A hand jack needs its pressure cylinder. Heights are from the cylinder's foot.

The foot seals on a soft copper washer, 28 to 43 mm across. The base holds it by an M45 x 1.5 thread from 3.5 to 13.5 mm. At the top a cap screws on, M45 x 1.5 from 136.5 to 147.5 mm, and seats on the end face at 152.5 mm. Above its thread the cap is relieved to 46.2 mm, with a 2 mm vent out to the reservoir at 149 mm. Tightening the cap to 250 Nm also tightens the cylinder into the base.

A 36 mm piston enters from the top and strokes 130 mm. Its O-ring seals about 7 mm above the foot at rest. Just before full stroke the oil must spill into the reservoir, whose shell is 68 mm inside. Air above the piston must get out. Pressure: 650 bar at worst. Make 4,000 a year.

A cold-drawn C45 tube comes strong and nearly to size. It is turned, threaded at both ends, cross-drilled and then honed to 36 mm for the O-ring.

The body is 50 mm outside. Between the base and the cap, the wall under pressure is thinnest where it drops to 45 mm beside the threads. There the hoop stress at 650 bar is 65 x (22.5² + 18²) / (22.5² − 18²) = 296 MPa, still elastic in cold-drawn tube.

The foot is cut back to a 2 mm wide land of 239 mm². The 250 Nm gives roughly 28 kN, or 116 MPa, which beds the land into soft copper.

A 1.5 mm hole at 134.5 mm opens just below the cap. The seal passes it about 2 mm before full stroke and the oil spills. A 2 mm vent sits at 149 mm, where the outside is turned to 43 mm. With the cap's relief this makes a ring-shaped passage, so the two vents need not line up. A shallow taper in the mouth eases the seal in.

CAD program (CadQuery, mm):

```python
"""Cylinder. The cap seats on its top, so that 250 Nm on the cap's hexagon beds its narrow foot in the copper washer.
The piston's seal uncovers the lower hole just before the end of the stroke; the upper one vents the room above the piston."""

import cadquery as cq

stroke = 130
floor_z = 24
bore = 36
cyl_body_d = 50
cyl_d = 45
cyl_threads = (14, 16.5)
cyl_run_out = 3
cyl_land = 2
cyl_pilot_d = 43
cyl_pilot = 5.5
bypass_d = 1.5
washer_t = 1.5
cap_z = 178
vent_d = 2
vent_z = -3.5
cyl_lead_in = (0.8, 2.5)
cyl_len = cap_z - floor_z - washer_t
piston_seal_z = 6
cyl_holes = [(stroke + piston_seal_z - washer_t, bypass_d), (cyl_len + vent_z, vent_d)]


def turned(*outline):
    """A round piece from its (radius, z) outline."""
    return cq.Workplane("XZ").polyline(outline).close().revolve(360, (0, 0, 0), (0, 1, 0))


r, out, body, pilot = bore / 2, cyl_d / 2, cyl_body_d / 2, cyl_pilot_d / 2
low, high = cyl_threads[0] + cyl_run_out, cyl_len - cyl_threads[1] - cyl_run_out
cylinder = turned(
    (r, 0), (r + cyl_land, 0), (out, out - r - cyl_land), (out, low), (body, low + body - out), (body, high - body + out), (out, high),
    (out, cyl_len - cyl_pilot - out + pilot), (pilot, cyl_len - cyl_pilot), (pilot, cyl_len), (r + cyl_lead_in[0], cyl_len), (r, cyl_len - cyl_lead_in[1]))
for z, d in cyl_holes:
    cylinder = cylinder.cut(cq.Workplane("XZ", origin=(0, body, z)).circle(d / 2).extrude(body - r + 1))

result = cylinder
```
